A satellite antenna stands on the rear deck of a small aircraft. The deck slopes, and the antenna has to stand upright. Heights are from the deck's outer face at the centre of its hole.
- Deck: 1.5 mm thick, gently curved, falling 2.8° toward the tail; hole Ø28.5 mm.
- Antenna: foot Ø27 mm; stud M6 × 0.75, 11 mm long; thin nut, 10 mm across flats and 3 mm high.
- The aerial lead screws onto the stud's lower end, from inside.
- Free depth under the deck: 25 mm.
- Air drag on the antenna: under 1 N.
- Outdoors, in sun and engine vibration.
- Needed: 60 a year.

The seat turns a sloping, curved deck into a level face, and at 60 a year that shape is simplest sintered in nylon, with no tool.

A 28 mm round plug fills the hole with 0.25 mm of play and stands about 4 mm proud, so its level top clears the slope and carries the whole 27 mm foot. Below the deck it widens to a 33 mm flange, whose upper face follows the deck's underside. That face takes the glue, and the flange can't pull out through the hole.

The stud is only 11 mm long. A 20 mm counterbore from below therefore leaves just 4 mm of nylon under the antenna. The nut takes 3 mm more, and 4 mm of thread is left for the lead, with room round it for a socket.

CAD program (build123d, mm):

```python
"""Rear antenna seat. Its level top is at z = 0, 3.9 mm above the deck's outer face at the hole's centre; z points up and y to the tail."""

import math
from functools import cache
from build123d import *

PRINT_GAP = 0.25  # round the spigots of printed pieces
CLEAR = {2.5: 2.9, 3: 3.4, 4: 4.5, 5: 5.5, 6: 6.6}  # ISO 273 clearance holes
REAR_Y = 298
NOSE_JOINT_Y = -1140
SHELL = 1.5
SKIRT = 8  # the sections run on past the chine by this much, for the forming tools
DECK, HULL = 1, -1
FUSELAGE_ROWS = {  # y; half width at the chine; shoulder's half width and height; height on the centre line
    DECK: [(-1140, 55, 26, 15, 18), (-1080, 96, 45, 28, 33), (-1020, 122, 58, 38, 44), (-900, 153, 76, 48, 56), (-740, 172, 92, 58, 68), (-570, 181, 108, 66, 77),
           (-420, 184, 122, 84, 93), (-270, 186, 132, 101, 108), (-50, 184, 136, 104, 110), (190, 181, 132, 97, 102), (298, 178, 128, 93, 97)],
    HULL: [(-1140, 55, 28, 22, 26), (-1080, 96, 54, 47, 53), (-1020, 122, 74, 68, 75), (-900, 153, 98, 97, 104), (-740, 172, 120, 120, 126), (-570, 181, 136, 135, 140),
           (-420, 184, 146, 142, 146), (-270, 186, 153, 144, 147), (-50, 184, 156, 144, 147), (190, 181, 154, 143, 146), (298, 178, 150, 140, 143)]}
ANTENNA_Y, ANTENNA_Z = (-1028, 254), (47, 103)  # satellite antennas, nose and rear deck; their seats above the chine
ANTENNA_SEAT_D = 28
LOW = (Align.CENTER, Align.CENTER, Align.MIN)
HIGH = (Align.CENTER, Align.CENTER, Align.MAX)


def between(rows, at):
    """The row at a station, on curves that pass through the given rows and never overshoot them."""
    k = min(max(sum(r[0] <= at for r in rows) - 1, 0), len(rows) - 2)
    h = rows[k + 1][0] - rows[k][0]
    t = (at - rows[k][0]) / h

    def rate(i, c):
        return (rows[i + 1][c] - rows[i][c]) / (rows[i + 1][0] - rows[i][0])

    def slope(i, c):
        p, q = rate(max(i - 1, 0), c), rate(min(i, len(rows) - 2), c)
        return 2 * p * q / (p + q) if p * q > 0 else 0

    if not 0 <= t <= 1:
        return [rows[k][c] + rate(k, c) * h * t for c in range(1, len(rows[0]))]
    return [(1 + 2 * t) * (1 - t) ** 2 * rows[k][c] + t * (1 - t) ** 2 * h * slope(k, c) + t * t * (3 - 2 * t) * rows[k + 1][c] + t * t * (t - 1) * h * slope(k + 1, c)
            for c in range(1, len(rows[0]))]


def on_poles(poles, u):
    """A point of the clamped cubic B-spline on these poles, u from 0 to 1."""
    spans = len(poles) - 3
    knots = [0] * 3 + [i / spans for i in range(spans + 1)] + [1] * 3
    k = min(max(int(u * spans), 0), spans - 1)
    p = list(poles[k:k + 4])
    for r in range(1, 4):
        for j in range(3, r - 1, -1):
            a = (u - knots[j + k]) / (knots[j + k + 4 - r] - knots[j + k])
            p[j] = (1 - a) * p[j - 1] + a * p[j]
    return p[3]


def inset(curve, u, station, depth):
    """The point that lies depth under a skin, square to it, in the plane of its section. Points of sections are complex numbers."""
    along = curve(u + 1e-4, station) - curve(u - 1e-4, station)
    inward = 1j * along / abs(along)
    lean = ((curve(u, station + 0.5) - curve(u, station - 0.5)) / inward).real
    return curve(u, station) + inward * depth * math.hypot(1, lean)


def spread(a, b, steps):
    return [a + (b - a) * k / steps for k in range(steps + 1)]


def loop(*runs):
    """A closed wire: a spline through each run of points, and straight lines from run to run."""
    edges = []
    for run, after in zip(runs, runs[1:] + runs[:1]):
        if len(run) > 1:
            edges.append(Edge.make_spline([Vector(p) for p in run], parameters=list(range(len(run)))))
        if (Vector(run[-1]) - Vector(after[0])).length > 1e-6:
            edges.append(Edge.make_line(run[-1], after[0]))
    return Wire(edges)


OVER = Rot(180, 0, 0)


@cache
def fuselage_poles(side, y):
    width, shoulder_x, shoulder_h, height = between(FUSELAGE_ROWS[side], y)
    chine, shoulder = complex(width, 0), complex(shoulder_x, shoulder_h)
    flank = [chine + (shoulder - chine) * f for f in (-SKIRT / shoulder_h, 0.3, 0.72, 1)]
    return [*flank, complex(0.68 * shoulder_x, (shoulder_h + 3 * height) / 4), complex(0.3 * shoulder_x, height), complex(0, height)]


def fuselage_point(side, u, y, depth=0.0):
    """x and height from the chine; u runs from the port chine (0) over the centre line (1) to starboard (2)."""
    def curve(u, y):
        p = on_poles(fuselage_poles(side, y), min(u, 2 - u))
        return p if u <= 1 else -p.conjugate()
    return inset(curve, u, y, depth) if depth else curve(u, y)


def fuselage_run(side, y, depth, start=0.0):
    return [(p.real, y, side * p.imag) for p in (fuselage_point(side, u, y, depth) for u in spread(start, 2 - start, 32))]


def stations(first, last):
    return [first + (last - first) * f for f in spread(0, 1, max(round((last - first) / 40), 3))]


@cache
def fuselage_body(side, depth=0.0, first=NOSE_JOINT_Y, last=REAR_Y):
    return Solid.make_loft([loop(fuselage_run(side, y, depth)) for y in stations(first, last)])


ANTENNA_AT = [Pos(0, y, z) for y, z in zip(ANTENNA_Y, ANTENNA_Z)]
k = 1

y = ANTENNA_Y[k]
with BuildPart() as seat:
    with Locations((0, 0, -11)):
        Cylinder(ANTENNA_SEAT_D / 2 + 2.5, 20, align=LOW)  # flange under the deck
    add(ANTENNA_AT[k].inverse() * fuselage_body(DECK, SHELL + PRINT_GAP, y - 30, y + 30), mode=Mode.INTERSECT)
    Cylinder(ANTENNA_SEAT_D / 2, 11, align=HIGH)
    with Locations(Pos(0, 0, -11) * OVER):
        CounterBoreHole(CLEAR[6] / 2, 10, 7, 12)

result = seat.part
```
